- The top floor of a small teaching robot, on four posts with M3 screws at (±39, -39) and (±33, 100). Datum: above the wheel axle's middle; x to the robot's left, y rearward, mm.
- On top: a power bank, 135 x 68 x 15, starting at y -40.5. It lies on 8 mm pads at (±20, -14.5), (±24, 33.5) and (±10, 86). A 2.5 mm cable tie at y 33.5, drawn to about 10 N, holds it down.
- Below: a computer with M2.5 holes at (32, 37.5), (32, 86.5), (-26, 37.5) and (-26, 86.5).
- Camera foot: M3 at (±20, -54) and (0, -60). Its ribbon, 16 wide, passes down at y -40.9.
- A front board's tabs, 3 x 1.6, enter from below at (±46, -43.7).
- A second tie at y -8 holds leads; users will tie on more.
- Total load 4 N. Indoors. Yearly need: 2,000.

This is a carrying plate with many small openings and a light load, so laser-cut 3 mm cast acrylic suits it, and extra slots need no tool.

The computer gets three screws, not four: a screw head at (-26, 37.5) would foul a pad. The cable ties pass through 3 mm slots at x ±49, outside the power bank's sides at ±34 and with 4.5 mm of sheet left to the edge. The ribbon has a slot 19 mm long. The front board's tabs stand in slots 1.8 mm wide at their ends, 92 mm apart, which keep that board from twisting.

Most of the 79 slots are for users' ties. They cost strength where the long crosswise ones lie side by side and only 38 mm of width remains. There 4 N midway between the posts gives 4 x 139 / 4 = 139 N mm and 2.4 MPa; the tie's pull gives about 4 MPa by estimate. Two spare M3 holes are at (±39, 83).

The model, in build123d:

```python
"""Upper deck."""

from build123d import *

WHEEL_D = 64
AXLE_Z = WHEEL_D / 2
CASE_H = 22
SHEET, DECK_GAP = 3, 30
LOWER_Z = AXLE_Z + CASE_H / 2
UPPER_Z = LOWER_Z + SHEET + DECK_GAP
DECK_W, TAIL_W, NOSE_Y, SHOULDER_Y, HIP_Y, TAIL_Y = 110, 80, -65, -42.5, 72, 108
M3_HOLE = 3.4
M25_HOLE = 2.9
SLOT_W = 3
PLAY = 0.3
FRONT_POST, REAR_POST = (39, -39), (33, 100)
TIE_X = 49
DECK_SLOTS = [
    *[((x, -38), (x, -30)) for x in (50, 44.5, 30, 24, 18)],
    ((39.5, -49.5), (39.5, -45)), ((33, -52), (33, -46)), ((27, -53), (27, -46)),
    *[((x, -25), (x + 7, -18)) for x in (41, 31, 21)],
    ((40.5, -13), (46.5, -13)), ((TIE_X, -8.5), (TIE_X, -2)), ((43, -7), (43, -2)), ((37, -7), (37, -2)),
    *[((x, y), (x + 15, y)) for x in (33, 10) for y in (4.5, 11, 17.5, 24)],
    ((TIE_X, 32), (TIE_X, 42)), ((43, 31), (43, 43)), ((37.5, 31), (37.5, 43)),
    *[((x, 48), (x - 7, 55)) for x in (50, 40, 30, 20)],
    *[((x, 61), (x, 70)) for x in (49, 43, 31, 24.5, 18)],
    ((31, 76), (31, 80)), ((24.5, 76), (24.5, 80)), ((18, 76), (18, 87)),
]
SPARE_HOLE = (39, 83)
BOARD_T = 1.6
FRONT_Y = -44.5
TAB_W, TOP_TAB_X = 3, 46
TAB_SLOT, TAB_SLOT_EYE = (TAB_W + PLAY, BOARD_T + 0.2), 2.3
PI_T = 1.4
PI_SPACER = 4
PI_HOLES = [(x, y) for x in (3.5, 61.5) for y in (3.5, 52.5)]
PI_FREE_HOLE = PI_HOLES[2]  # the deck has no hole here, as a screw head would foul a pad
PI_CORNER = (35.5, 34, UPPER_Z - PI_SPACER - PI_T)
MOUNT_SCREWS = [(-20, -54), (0, -60), (20, -54)]
RIBBON_W = 16
RIBBON_Y = -40.9


def both(x, *rest):
    """A point and its twin on the other side."""
    return [(-x, *rest), (x, *rest)]


PI_SCREWS = [(PI_CORNER[0] - x, PI_CORNER[1] + y) for x, y in PI_HOLES if (x, y) != PI_FREE_HOLE]


def deck_outline(notch=()):
    """Round nose, straight sides and tapered tail."""
    side = [(DECK_W / 2, SHOULDER_Y), *notch, (DECK_W / 2, HIP_Y), (TAIL_W / 2, TAIL_Y)]
    with BuildSketch() as sketch:
        with BuildLine():
            Polyline(*side, *[(-x, y) for x, y in reversed(side)])
            ThreePointArc((-DECK_W / 2, SHOULDER_Y), (0, NOSE_Y), side[0])
        make_face()
        fillet([v for v in sketch.vertices() if v.Y > TAIL_Y - 1], 3)
        fillet([v for v in sketch.vertices() if abs(v.X) > TAIL_W / 2 and v.Y < HIP_Y + 1], 1.5)
    return sketch.sketch


def tab_slot():
    """Its ends hold a tab of the front bumper by its faces; the middle is as wide as a laser cut in this sheet must be."""
    with BuildSketch() as sketch:
        Rectangle(*TAB_SLOT)
        Circle(TAB_SLOT_EYE / 2)
    return sketch.sketch


with BuildPart() as deck:
    with BuildSketch():
        add(deck_outline())
        slots = [SlotCenterPoint((side * (x0 + x1) / 2, (y0 + y1) / 2), (side * x1, y1), SLOT_W, mode=Mode.PRIVATE) for (x0, y0), (x1, y1) in DECK_SLOTS for side in (-1, 1)]
        add(slots, mode=Mode.SUBTRACT)
        with Locations((0, RIBBON_Y)):  # ribbon slot
            SlotCenterToCenter(RIBBON_W, SLOT_W, mode=Mode.SUBTRACT)
        with Locations(*both(TOP_TAB_X, FRONT_Y + BOARD_T / 2)):  # for the front bumper's tabs
            add(tab_slot(), mode=Mode.SUBTRACT)
    extrude(amount=SHEET)
    with Locations(*both(*FRONT_POST), *both(*REAR_POST), *both(*SPARE_HOLE), *MOUNT_SCREWS):
        Hole(M3_HOLE / 2)
    with Locations(*PI_SCREWS):
        Hole(M25_HOLE / 2)

result = deck.part
```
